- Carries the front bumper of a cleaning robot and lets it move back 20 mm. A knock on one corner must turn it slightly.
- Datum: the middle of the rear post row, forward positive; heights from the floor.
- Posts: four, 68 mm each side of centre, in rows at 0 and 101 mm. Each has a shoulder at 105 mm height, a 10 mm spigot 3.3 mm long below it, and a 22 mm washer under that.
- Bumper: inner face 160.7 mm ahead at 98 mm height, lower edge at 20 mm height. Two M5 screws enter from the front, 60 mm each side, 90 mm high.
- Two tension springs hook to M3 anchors 91 mm each side, 15 mm ahead. The bumper trips at 23 N.
- Keep 46 mm each side of centre open, from the rear to 80 mm ahead, in every position.
- Load: 290 N from the front, even at the bumper's lower edge.
- 2,000 a year, near wet floors.

The spigots leave 3.3 mm, so a 3 mm steel plate slides with 0.3 mm of play. One bend at its front gives the face for the bumper. A wide notch leaves two arms beside the open strip.

The rear slots are 10.4 mm wide and 30 mm long. They guide the plate and stop it after 20 mm. The front slots are 16 mm wide, which gives 3 mm each side for turning.

A push at the bumper's lower edge must still trip it. It acts 85 mm below the plate, so each post row takes 85 / 101 = 0.84 of it. At a friction of 0.2 the two rows cost 2 × 0.2 × 0.84 = 34% of the push. Against the springs' 23 N it must reach 23 / 0.66 = 35 N. That is 12 N more than at the plate's height, but the slide doesn't jam.

A leg 44 mm wide runs down from the flange to 32 mm height and backs the bumper 12 mm above that edge. The full 290 N at the edge tips the bumper about its screws, and presses the leg's foot with 290 × 70 / 58 = 350 N. That bends the leg, just under the flange, with 15.1 N m on 70 mm³, about 215 MPa against 235. The plate is zinc-plated.

The part in OpenSCAD (millimetres):

```openscad
// Bumper slide.
// It carries the bumper at half its height, on posts 101 apart: a push low or high can't cock it.
// The brief's datum, the rear post row, lies at y = 125 here; z = 0 is the floor.

$fn = 96;
eps = 0.1;

KNURLED_SCREW = 5;  // thread
BUMPER_ROOM = [[10, 287.2], [164, 284.5], [172, 279.7]];  // front by z
BUMPER_TRAVEL = 20;
BUMPER_POST_X = 68;
BUMPER_SLOTS = [[125, 10.4], [226, 16]];  // widths by y: the rear pair guides and stops; the front pair lets a knock on a corner turn the slide
BUMPER_SCREW_AT = [60, 90];
BUMPER_SPRING_X = 91;
BUMPER_SPRING_Y = 140;  // hooked to the slide
CHASSIS_Z = 119;
SLIDE_T = 3;
SLIDE_X = [50, 100];  // its arms, and the notch for the open strip
SLIDE_Y = [112, 236];
SLIDE_FLANGE = [78, 80];  // the flange's half width and lower edge
SLIDE_LEG = [22, 32];  // the leg backs the bumper's lower edge
BUMPER_POST = [24, 14, 10, 3.3];
SIDES = [-1, 1];

SLIDE_Z = CHASSIS_Z - BUMPER_POST[1];
bend_radius = 1.25 * SLIDE_T;

x0 = SLIDE_X[0];
x1 = SLIDE_X[1];
rear = SLIDE_Y[0];
notch = SLIDE_Y[1];
leg = SLIDE_LEG[0];
low = SLIDE_LEG[1];
spigot = BUMPER_POST[2];
front = round(100 * lookup(SLIDE_Z - 7, BUMPER_ROOM)) / 100;
guide = min([for (s = BUMPER_SLOTS) s[1]]);
half = SLIDE_FLANGE[0];
edge = SLIDE_FLANGE[1];

// Half outlines, as [x, y, corner radius]
flange = [[x1 + eps, SLIDE_Z + eps, 0], [x1 + eps, edge, 0], [leg, edge, 10], [leg, low, 8]];
plan = [[x1, rear, 0], [x1, front - 32, 10], [half, front - 10, 0], [half, front + eps, 0]];

function unit(v) = v / norm(v);

// The points of one corner: an arc of radius p[2], or the sharp corner itself
function corner(before, here, after) =
    let (p = [here[0], here[1]], r = here[2])
    r == 0 ? [p] :
    let (
        u = unit([before[0], before[1]] - p),
        v = unit([after[0], after[1]] - p),
        half_angle = acos(u * v) / 2,
        reach = r / tan(half_angle),
        centre = p + unit(u + v) * r / sin(half_angle),
        a = p + u * reach - centre,
        b = p + v * reach - centre,
        start = atan2(a[1], a[0]),
        sweep = (atan2(b[1], b[0]) - start + 540) % 360 - 180,
        steps = ceil($fn * abs(sweep) / 360)
    )
    [for (i = [0 : steps]) centre + r * [cos(start + sweep * i / steps), sin(start + sweep * i / steps)]];

// A closed polygon; the third number rounds that corner.
module outline(points) {
    n = len(points);
    polygon([for (i = [0 : n - 1])
        each corner(points[(i + n - 1) % n], points[i], points[(i + 1) % n])]);
}

// The points and their mirror images across x = 0, as one closed polygon
module symmetric(points) {
    n = len(points);
    outline(concat(points, [for (i = [n - 1 : -1 : 0]) [-points[i][0], points[i][1], points[i][2]]]));
}

// Section (y, z) of the sheet, bent square
module folded() {
    outline([
        [front, low - eps, 0],
        [front, SLIDE_Z, bend_radius + SLIDE_T],
        [rear, SLIDE_Z, 0],
        [rear, SLIDE_Z - SLIDE_T, 0],
        [front - SLIDE_T, SLIDE_Z - SLIDE_T, bend_radius],
        [front - SLIDE_T, low - eps, 0]
    ]);
}

// A slot along y
module slot(length, width) {
    hull()
        for (side = SIDES)
            translate([0, side * (length - width) / 2])
                circle(d = width);
}

module top_cuts() {
    // notch for the open strip
    offset(r = 12) offset(delta = -12)
        translate([-x0, 0])
            square([2 * x0, notch]);

    for (side = SIDES) {
        // post slots
        for (s = BUMPER_SLOTS)
            translate([side * BUMPER_POST_X, s[0] + BUMPER_TRAVEL / 2])
                slot(spigot + BUMPER_TRAVEL + s[1] - guide, s[1]);

        // spring anchors
        translate([side * BUMPER_SPRING_X, BUMPER_SPRING_Y])
            circle(d = 3);
    }
}

module bumper_slide() {
    difference() {
        intersection() {
            translate([-x1 - eps, 0, 0])
                rotate([90, 0, 90])
                    linear_extrude(2 * (x1 + eps))
                        folded();
            translate([0, front + eps, 0])
                rotate([90, 0, 0])
                    linear_extrude(front)
                        symmetric(flange);
            linear_extrude(SLIDE_Z + eps)
                symmetric(plan);
        }

        translate([0, 0, SLIDE_Z - SLIDE_T - eps])
            linear_extrude(SLIDE_T + 2 * eps)
                top_cuts();

        // bumper screws
        for (side = SIDES)
            translate([side * BUMPER_SCREW_AT[0], front + eps, BUMPER_SCREW_AT[1]])
                rotate([90, 0, 0])
                    cylinder(d = KNURLED_SCREW, h = SLIDE_T + 2 * eps);
    }
}

bumper_slide();
```
